At the pivot of a swinging brush arm, a gear takes the drive from the central shaft and starts a gear train along the arm. The arm hangs on this gear.

Heights are from the module's underside:
- Shaft 4 mm, with a 1.5 x 10 mm cross pin at z 5. The gear is slid on from below before the pin is pressed in.
- First idler: PA6, 16 teeth, module 0.8, 20°, unshifted, z 8.4 to 12, 15.2 mm away.
- The arm's hub, 10.8 mm across, comes down round the shaft to z 8.6. The roller clutch inside it, 8 mm across, ends there too and rests on the gear, with 0.2 mm play.
- Arm ceiling z 12.5; arm floor z 5.2, with a well 11.6 mm across down to z 2.7.
- Stall torque 0.31 N m.
- 1,000,000 a year, greased once.

The arm's hub occupies the middle of the gear's height, so the gear becomes a cup around it. The centre distance gives 22 teeth. The cup is 11.6 mm wide, about 0.4 mm clear of the hub all round, and leaves a 2 mm rim under the teeth.

The teeth run from z 6.8 to 12, covering the idler's full width, and the cup's floor is 1.4 mm thick. A raised 7.6 mm pad at z 8.4 meets only the clutch's end, with the 0.2 mm play asked for.

Below, a 10 mm hub reaches into the well. An open slot 1.65 mm wide across its foot takes the cross pin, so the gear slides on first and the pin then locks it. At stall each pin end pushes with 307 / (2 x 3.5) = 44 N. The round pin meets the slot's flat side only along a line, about 2.9 mm long, and dents it until the contact is wide enough. At acetal's yield stress, about 65 MPa, that takes a width of 44 / (2.9 x 65) = 0.23 mm and a dent of 0.23² / (4 x 1.5) = 0.01 mm. The slot's play lets the pin's outer ends touch first, and there the dent may reach 0.03 mm. Acetal bears that, slides well on the clutch's steel end and pairs with the nylon idler. It is injection moulded.

CAD program (CadQuery, mm):

```python
"""Input gear. A cup round the arm's hub; the cross pin lies in the slot of its own hub."""

import math
import cadquery as cq

DRAFT = 0.6
MODULE = 0.5
ARM_MODULE = 0.8
PRESSURE_ANGLE = 20
BACKLASH = 0.1
ARM_TEETH = 22
ARM_GEAR_Z = (8.4, 12)
INPUT_HUB_D, INPUT_HUB_Z, INPUT_WEB_Z = 10, 4.1, (6.8, 8.2)


def polar(r, angle):
    return (r * math.cos(math.radians(angle)), r * math.sin(math.radians(angle)))


SHAFT_D = 4
CROSS_PIN_D = 1.5
CROSS_PIN_Z = 5
CLUTCH, CLUTCH_Z = (SHAFT_D, 8, 8), 8.6  # HFL0408 roller clutch; its two plain bearings are the arm's pivot
HUB_D = 10.8
ARM_END_PLAY = 0.2


def rod(d, z0, z1):
    """A plain round between two heights."""
    return cq.Workplane("XY", origin=(0, 0, z0)).circle(d / 2).extrude(z1 - z0)


def boss(d, z0, z1, draft=DRAFT):
    """A drafted round, d across at z0, that narrows toward z1."""
    height = abs(z1 - z0)
    end_r = d / 2 - height * math.tan(math.radians(draft))
    cone = cq.Solid.makeCone(d / 2, end_r, height, cq.Vector(0, 0, z0), cq.Vector(0, 0, math.copysign(1, z1 - z0)))
    return cq.Workplane(obj=cone)


def seat(d, z0, z1, lead=0.3):
    """A hole with a lead-in at its mouth, z0."""
    return rod(d, z0, z1).union(boss(d + 2 * lead, z0, z0 + math.copysign(lead, z1 - z0), 45))


def teeth(count, z0, z1, module=MODULE):
    """An involute wheel with rounded roots and a tooth on +x."""
    pitch_r, pressure = module * count / 2, math.radians(PRESSURE_ANGLE)
    base_r, tip_r, root_r = pitch_r * math.cos(pressure), pitch_r + module, pitch_r - module * 1.25
    thick = module * (math.pi / 2 - BACKLASH / MODULE / 2)

    def half(r):
        roll = math.acos(min(base_r / r, 1))
        return math.degrees(thick / (2 * pitch_r) + math.tan(pressure) - pressure - math.tan(roll) + roll)

    foot_r = max(base_r, root_r + 0.3 * module)
    mid_r = 0.6 * foot_r + 0.4 * tip_r
    step = 360 / count
    plan = cq.Workplane("XY", origin=(0, 0, z0)).moveTo(*polar(foot_r, -half(foot_r)))
    for k in range(count):
        a = k * step
        plan = (
            plan.threePointArc(polar(mid_r, a - half(mid_r)), polar(tip_r, a - half(tip_r)))
            .lineTo(*polar(tip_r, a + half(tip_r)))
            .threePointArc(polar(mid_r, a + half(mid_r)), polar(foot_r, a + half(foot_r)))
            .threePointArc(polar(root_r, a + step / 2), polar(foot_r, a + step - half(foot_r)))
        )
    return plan.close().extrude(z1 - z0)


(foot, web), top, thrust = INPUT_WEB_Z, ARM_GEAR_Z[1], CLUTCH_Z - ARM_END_PLAY
pin_slot = (
    cq.Workplane("XY", origin=(0, 0, INPUT_HUB_Z))
    .rect(2 * INPUT_HUB_D, CROSS_PIN_D + 0.15)
    .extrude(CROSS_PIN_Z + CROSS_PIN_D / 2 + 0.05 - INPUT_HUB_Z, taper=DRAFT)
)

result = (
    teeth(ARM_TEETH, foot, top, module=ARM_MODULE)
    .cut(boss(HUB_D + 0.8, top, web))
    .union(boss(CLUTCH[1] - 0.4, web, thrust))
    .union(boss(INPUT_HUB_D, foot, INPUT_HUB_Z))
    .cut(pin_slot)
    .cut(seat(SHAFT_D + 0.1, thrust, INPUT_HUB_Z))
)
```
